- Closes one end of the suction hood behind a seabed cutter drum, and hangs the hood on the drum's axis.
- Datum: that axis; y to the rear, z up; angles from the rear upward.
- Pivot: a pressed bush, 236 outside, with a flange 260 x 3.5 on the outer face.
- A curved cover plate, outer radius 461, ends against the inner face from −22° to 115°.
- A cross tube of 88.9 enters from inside at y 570, z −75, and ends 6 short of the outer face.
- Width: 20 between the cover's end and the boom's boss, for this part, the flange, a shim of about 4 and some play.
- Uncut rock may stand up to z −276.
- Load: up to 26 kN at the pivot.
- Two zinc anodes on M12 screws. Bare sea water, flying grit.
- Two a year, one for each end.

Of the 20 in width, flange and shim take 7.5, so the plate is 12 thick and leaves 0.5 at each end. It is laser-cut from 316, because grit would soon strip paint.

The outline joins three jobs. A hub of 165 radius surrounds the bush, a sector out to 475 gives the cover a ledge of 14 for its weld, and a rear lobe surrounds the cross tube. The foot stops at z −265, 11 above the highest uncut rock, so the side never ploughs.

The pivot presses with 26,000 / (236 x 12) = 9 MPa. Welding the hood would spoil the alignment of its two pivots, so the hole is cut 6 under size and both are bored to 236 H7 in line afterwards.

The anodes' M12 threads sit at a radius of 330, clear of hub and tube. Because the plate is flat and symmetrical through its thickness, the same cut piece serves both ends.

CAD program (OpenSCAD, mm):

```openscad
// Hood side. Here x is the brief's y, to the rear, and y is the brief's z, up; the thickness runs along z.

$fn = 360;
eps = 0.1;

FIT_UP = 0.3;  // play on the diameter where a round piece is welded into a hole
HOOD_TILT = 10;
HOOD_T = 6;
COWL_R = 455;
COWL_END = 115;
HOOD_SIDE_T = 12;
HOOD_FOOT = -265;
HOOD_TUBE_AT = [570, -75];
HOOD_TUBE_D = 88.9;
HOOD_TUBE_R = 62;
HOOD_BUSH_D = 236;
HOOD_FLANGE_D = 260;
FUNNEL_V = -325;
FUNNEL_H = 150;
HOOD_ANODE_R = 330;
HOOD_ANODE_ANGLES = [-30, -2];

function polar(r, angle) = r * [cos(angle), sin(angle)];

function arc(r, start, end) =
    let (steps = ceil($fn * abs(end - start) / 360))
    [for (i = [0 : steps]) polar(r, start + (end - start) * i / steps)];

// The face inside a band laid round circles [x, y, r].
module wrap(circles) {
    hull()
        for (c = circles)
            translate([c[0], c[1]]) circle(r = c[2]);
}

module sector(inner, outer, start, end) {
    polygon(concat(arc(outer, start, end), arc(inner, end, start)));
}

module holes(d, places) {
    for (p = places)
        translate([p[0], p[1], -eps]) cylinder(d = d, h = HOOD_SIDE_T + 2 * eps);
}

FUNNEL_TOP = FUNNEL_V + FUNNEL_H / 2;
COWL_START = HOOD_TILT + asin((FUNNEL_TOP + HOOD_T) / (COWL_R + HOOD_T));
HOOD_ANODES = [for (angle = HOOD_ANODE_ANGLES) polar(HOOD_ANODE_R, angle)];

hub = HOOD_FLANGE_D / 2 + 35;

difference() {
    linear_extrude(height = HOOD_SIDE_T)
        union() {
            sector(hub - 10, COWL_R + 20, COWL_START - 10, COWL_END + 2);
            wrap([
                [0, 0, hub],
                [150, HOOD_FOOT + 20, 20],
                [450, HOOD_FOOT + 20, 20],
                [HOOD_TUBE_AT[0], HOOD_TUBE_AT[1], HOOD_TUBE_R + 10],
                [400, 200, 20]
            ]);
        }
    holes(HOOD_BUSH_D, [[0, 0]]);
    holes(HOOD_TUBE_D + FIT_UP, [HOOD_TUBE_AT]);
    holes(12, HOOD_ANODES);
}
```
